- Dummy steering wheel for the open cockpit of a toy car at about 1:18 scale; 100,000 a year.
- It does not turn. It only has to look right and stay put when a child's finger catches it.
- Datum: the wheel's centre, with the column's axis running forward and down at 28 degrees to the horizontal.
- It is held by the instrument hood, whose face crosses the column's axis about 6 mm from the datum.
- The hood has an open, round-bottomed channel along that axis, 3.06 mm wide, which ends 9.05 mm from the datum.
- The channel is open on its upper side and has no snap or screw.
- Used indoors and on dry ground.

The channel settles the column: 3.0 mm thick at the hood's face, with 0.03 mm a side for glue there, and 9 mm long, so that it stops just short of the channel's end. About 3 mm of it lies in the hood, enough for a part that carries nothing but a stray finger.

Wheel, spokes and column are one ABS moulding. A separate column would add a joint to a piece that weighs next to nothing. The mould parts through the middle of the rim and steps back to the rear faces of the spokes and hub, where these are widest, so the round rim and the column both leave along the column's axis without slides. A plain cylinder would have no draft over the column's 7.6 mm and would scuff or stick, so the column tapers by half a degree a side: 3.08 mm thick at the hub, 3.0 mm at the hood's face and 2.95 mm at the tip, where the glue fills 0.055 mm a side.

The rim is 17 mm across, a 306 mm wheel at full size, which reads as a small sports wheel. It is 2 mm thick, to survive fingers. Three spokes, 1.8 mm wide, run to a 4.8 mm hub. One points straight down and two lie nearly level, as in a car.

The part in build123d (millimetres):

```python
"""Steering wheel. The origin is the wheel's centre; z runs along the column's axis toward the driver, so the column points to -z, and y runs to the top of the rim."""

import math
from build123d import *

DRAFT = 1.0
STEERING_D = 17.0
COLUMN_D = 3.0      # at the hood's face, 6 mm from the origin
COLUMN_LENGTH = 9.0


def outline(corners):
    """A face in XY through corners (x, y) or (x, y, radius)."""
    face = Face(Wire.make_polygon([c[:2] for c in corners]))
    for c in corners:
        if len(c) > 2 and c[2] > 0:
            face = face.fillet_2d(c[2], [min(face.vertices(), key=lambda v: math.dist((v.X, v.Y), c[:2]))])
    return face if face.normal_at().Z > 0 else -face


def oblong(x0, x1, y0, y1, radius=0):
    return [(x0, y0, radius), (x1, y0, radius), (x1, y1, radius), (x0, y1, radius)]


def prism(corners, z0, z1, draft=DRAFT):
    """An outline at z0 that narrows by its draft toward z1."""
    face = Pos(0, 0, z0) * outline(corners)
    face = face if z1 > z0 else -face
    return Solid.extrude_taper(face, (0, 0, z1 - z0), draft) if draft else Solid.extrude(face, (0, 0, z1 - z0))


def turned(profile):
    """A profile (r, z) revolved about z."""
    return Solid.revolve(Plane.XZ * outline(profile), 360, Axis.Z)


with BuildPart() as wheel:
    Torus(STEERING_D / 2 - 1, 1, rotation=(0, 0, 90))
    # The column tapers by half a degree a side, to leave the mould lengthwise
    add(turned([(0, -COLUMN_LENGTH), (COLUMN_D / 2 - 0.026, -COLUMN_LENGTH), (COLUMN_D / 2 + 0.04, -1.4), (2.4, -1.4), (2.3, 1.2, 0.6), (0, 1.2)]))
    for angle in (10, 170, 270):
        add(Rot(0, 0, angle) * prism(oblong(1.5, STEERING_D / 2 - 1, -0.9, 0.9), -0.5, 0.6, 3))

result = wheel.part
```
